The thin canopy of a racing quadcopter is sprung on and off by hand many times a day, and hangs on four of these by 3.6 mm holes in its sides, which stand 0.5 mm outside the deck's edge. The holes' axes lie 2.2 mm below the deck's underside. Each sits under the 2 mm deck, on an M2 screw from above whose axis is 4.5 mm in from that edge; at the edge the deck has a notch 5.4 mm wide and 2.3 mm deep. A bearing block begins 2.6 mm to one side of the screw's axis. Allow for a 20 N knock at the outer tip, and for 8,000 pieces a year.

A small peg that takes daily handling, with a metal thread in the same piece, suits zinc die casting at 8,000 a year. The die parts through the peg's axis, and the faces draft away from there, so no slide is needed. The M2 thread is tapped afterwards.

The body is 4.8 mm wide, which leaves 0.2 mm to the bearing block, and 7 mm high for the thread. A tab of 4.6 x 2 mm rises into the deck's notch and stops the post from turning on its single screw.

The peg is 3.2 mm across and reaches 8.5 mm beyond the deck's edge, with a round tip to find the hole. Next to the edge a 2.7 mm neck, 2 mm long, catches the canopy's side. A 20 N knock at the tip bends that neck to 20 × 8.5 / 1.93 = 88 MPa, well inside what zinc bears.

The model, in FreeCAD:

```python
"""Canopy post."""

import math

import FreeCAD as App
import Part
from FreeCAD import Vector

HALF_WIDTH = 24.5
DECK_T = 2
M2 = 2
DRAFT = 1
POST_W = 4.8
POST_H = 7
POST_SCREW_Y = 20
POST_TAB, POST_PEG_D, POST_NECK_D, POST_PEG_L, POST_PEG_DROP = 2, 3.2, 2.7, 8.5, 2.2


def plan(face, z):
    """The post's outline at height z, drawn in by the draft away from z = 0."""
    inset = abs(z) * math.tan(math.radians(DRAFT))
    w, y = POST_W / 2 - inset, face - inset
    a, b, c, d = Vector(-w, 0, z), Vector(w, 0, z), Vector(w, y, z), Vector(-w, y, z)
    return Part.Wire([
        Part.Arc(a, Vector(0, -w, z), b).toShape(),
        Part.LineSegment(b, c).toShape(),
        Part.LineSegment(c, d).toShape(),
        Part.LineSegment(d, a).toShape(),
    ])


def tab(face, height):
    """The tab's rounded outline at a height above the post, drawn in by the draft."""
    radius = 0.4 - height * math.tan(math.radians(DRAFT))
    x, y = (POST_W - 0.2) / 2 - 0.4, POST_TAB / 2 - 0.4
    middle = Vector(0, face - POST_TAB / 2 - 0.1, POST_PEG_DROP + height)
    corners = []
    for sx, sy, start in ((1, 1, 0), (-1, 1, 90), (-1, -1, 180), (1, -1, 270)):
        centre = middle + Vector(sx * x, sy * y, 0)
        angles = [math.radians(start + turn) for turn in (0, 45, 90)]
        corners.append([centre + Vector(radius * math.cos(t), radius * math.sin(t), 0) for t in angles])
    edges = []
    for i, corner in enumerate(corners):
        edges.append(Part.Arc(*corner).toShape())
        edges.append(Part.LineSegment(corner[2], corners[(i + 1) % 4][0]).toShape())
    return Part.Wire(edges)


def post_skin():
    """The screw's axis is z, the peg points along +y, and z = 0 is the peg's axis."""
    face, r, neck = HALF_WIDTH - POST_SCREW_Y, POST_PEG_D / 2, POST_NECK_D / 2
    upper = Part.makeLoft([plan(face, 0), plan(face, POST_PEG_DROP)], True, True)
    lower = Part.makeLoft([plan(face, POST_PEG_DROP - POST_H), plan(face, 0)], True, True)
    top = Part.makeLoft([tab(face, 0), tab(face, DECK_T)], True, True)

    points = [
        Vector(0, face + POST_PEG_L, 0),
        Vector(0, face - 1, 0),
        Vector(neck, face - 1, 0),
        Vector(neck, face + 2, 0),
        Vector(r, face + 3.2, 0),
        Vector(r, face + POST_PEG_L - r, 0),
    ]
    edges = [Part.LineSegment(a, b).toShape() for a, b in zip(points, points[1:])]
    k = r * math.sqrt(0.5)
    edges.append(Part.Arc(points[-1], Vector(k, face + POST_PEG_L - r + k, 0), points[0]).toShape())
    peg = Part.Face(Part.Wire(edges)).revolve(Vector(0, 0, 0), Vector(0, 1, 0), 360)

    return upper.fuse(lower).fuse(top).fuse(peg).removeSplitter()


post = post_skin()
hole = Part.makeCylinder(M2 / 2, POST_H + 2, Vector(0, 0, POST_PEG_DROP - POST_H - 1))

result = post.cut(hole)
Part.show(result)
```
